Please design the support that carries one corner of a drone's plastic hopper on a crossbar.

Datum is the bar's axis; the bar is a level 16 mm tube, open at one end while you fit the part. The hopper is HDPE. Its upright face stands 20.5 mm behind the axis. An M5 rivet nut sits in that face, 13 mm below the axis. A level ledge, facing down, lies 31 mm below the axis; it is flat from 28.5 to 40 mm behind the axis, and 44 mm wide, of which the middle 32 mm are flat between its rounded sides. Below the ledge there is free space.

In a hard landing each of the four supports takes 357 N down from the ledge. The hopper's weight must not hang on the rivet nut. The surroundings are wet and full of fertiliser dust. 600 pieces a year.

The load should go from ledge to bar by plain contact, so the part is a clamp block with a shelf under the ledge. It has one constant profile, 28 mm wide, milled from 6061 and anodised.

The block has a 16.1 mm bore with a 2 mm slit above it, which an M4 screw, 13 mm over the axis, draws shut on the tube. Below, the part reaches back to the hopper's face, where an M5 bolt into the rivet nut keeps the hopper in place. The load stands 33 mm behind the axis and so twists the clamp with 12 N m, which its grip on the tube and this bolt share; that is to be tested.

A 7 mm thick leg runs down to the shelf, whose top is 31 mm under the axis. The shelf is 5 mm thick and reaches 39 mm back, just short of the ledge's rounding. With 357 N at the middle of the contact, 12.75 mm from the leg, it bends to 39 MPa; at the very tip it would be 57 MPa.

The width is for the hopper's sake: 28 x 9.5 mm of contact, up to the rounding of the shelf's tip, keeps the pressure on the HDPE near 1.3 MPa.

The part in build123d (millimetres):

```python
"""Hopper clamp. The hopper stands on its shelf."""

from math import radians, tan
from build123d import *

ARM_Z = 590  # axis of all arms above the floor
CLEAR = {3: 3.4, 4: 4.5, 5: 5.5, 6: 6.6}
PLATE_T = 2.5
ROOT = 40
FLOOR_Z = ARM_Z - ROOT / 2 - PLATE_T
LEG_D = 20
LEG_TOP = 112
LEG_FOOT = 354
LEG_HIP, LEG_TOE = Vector(LEG_TOP, LEG_TOP, FLOOR_Z), Vector(LEG_FOOT, LEG_FOOT, LEG_D / 2)
LEG_WAY = (LEG_TOE - LEG_HIP).normalized()
CROSSBAR_D = 16
CROSSBAR_Z = 313
TEE_AT = LEG_HIP + LEG_WAY * ((CROSSBAR_Z - FLOOR_Z) / LEG_WAY.Z)
CLAMP_FRONT = 11
CLAMP_SCREW_Z = 13
SHELF_W, SHELF_T, SHELF_LEG = 28, 5, 7  # of the four clamps that reach under the hopper
TANK_BLEND = 6
BELT_PLAN = [(213, 100), (175, 202)]
NICHE, NICHE_Z = (44, 176), 282  # width and back of the four ledges on which the hopper stands
UP, DOWN = (Align.CENTER, Align.CENTER, Align.MIN), (Align.CENTER, Align.CENTER, Align.MAX)


def outline(points, plane=Plane.XY):
    """A face through (x, y) or (x, y, corner radius)."""
    face = Face(Wire.make_polygon([p[:2] for p in points]))
    for x, y, r in (p for p in points if len(p) > 2):
        face = face.fillet_2d(r, [face.vertices().sort_by_distance((x, y, 0))[0]])
    return plane * face


def holes(plane, points, d, depth, tip=0):
    """Holes down from the plane; tip: the angle of the drill's point."""
    with Locations(plane), Locations(*points):
        Cylinder(d / 2, depth, align=DOWN, mode=Mode.SUBTRACT)
    if tip:
        with Locations(plane.offset(-depth)), Locations(*points):
            Cone(0, d / 2, d / 2 / tan(radians(tip / 2)), align=DOWN, mode=Mode.SUBTRACT)


CLAMP_BACK = round(TEE_AT.Y - BELT_PLAN[1][1], 1)
CLAMP_SLIT, CLAMP_HALF, CLAMP_STEP = 2, 18.5, -7.5
CLAMP_HEAD = [(-CLAMP_FRONT, -CLAMP_HALF, 2), (-CLAMP_FRONT, CLAMP_HALF, 2), (CLAMP_FRONT, CLAMP_HALF, 2), (CLAMP_FRONT, CLAMP_STEP, 1), (CLAMP_BACK, CLAMP_STEP, 1)]
SHELF_Z, SHELF_TO, SHELF_FROM = NICHE_Z - CROSSBAR_Z, round(TEE_AT.Y - NICHE[1] - TANK_BLEND - 1), CLAMP_BACK - SHELF_LEG
SHELF_FOOT = [(CLAMP_BACK, SHELF_Z, 2), (SHELF_TO, SHELF_Z, 1), (SHELF_TO, SHELF_Z - SHELF_T, 1), (SHELF_FROM, SHELF_Z - SHELF_T, 4), (SHELF_FROM, -CLAMP_HALF, 3)]


def clamp_section(foot):
    with BuildSketch() as section:
        add(outline([*CLAMP_HEAD, *foot][::-1]))
        Circle(CROSSBAR_D / 2 + 0.05, mode=Mode.SUBTRACT)
    return section.face()


foot = SHELF_FOOT
width = SHELF_W

front = Plane((0, -CLAMP_FRONT, 0), (1, 0, 0), (0, -1, 0))
with BuildPart() as clamp:
    extrude(Plane.YZ * clamp_section(foot), width / 2, both=True)
    Box(width, CLAMP_SLIT, CLAMP_HALF, align=UP, mode=Mode.SUBTRACT)
    holes(front, [(0, -CLAMP_SCREW_Z)], CLEAR[5], CLAMP_FRONT + CLAMP_BACK)
    holes(front, [(0, CLAMP_SCREW_Z)], 4, 2 * CLAMP_FRONT)
    holes(front, [(0, CLAMP_SCREW_Z)], CLEAR[4], CLAMP_FRONT)

result = clamp.part
```
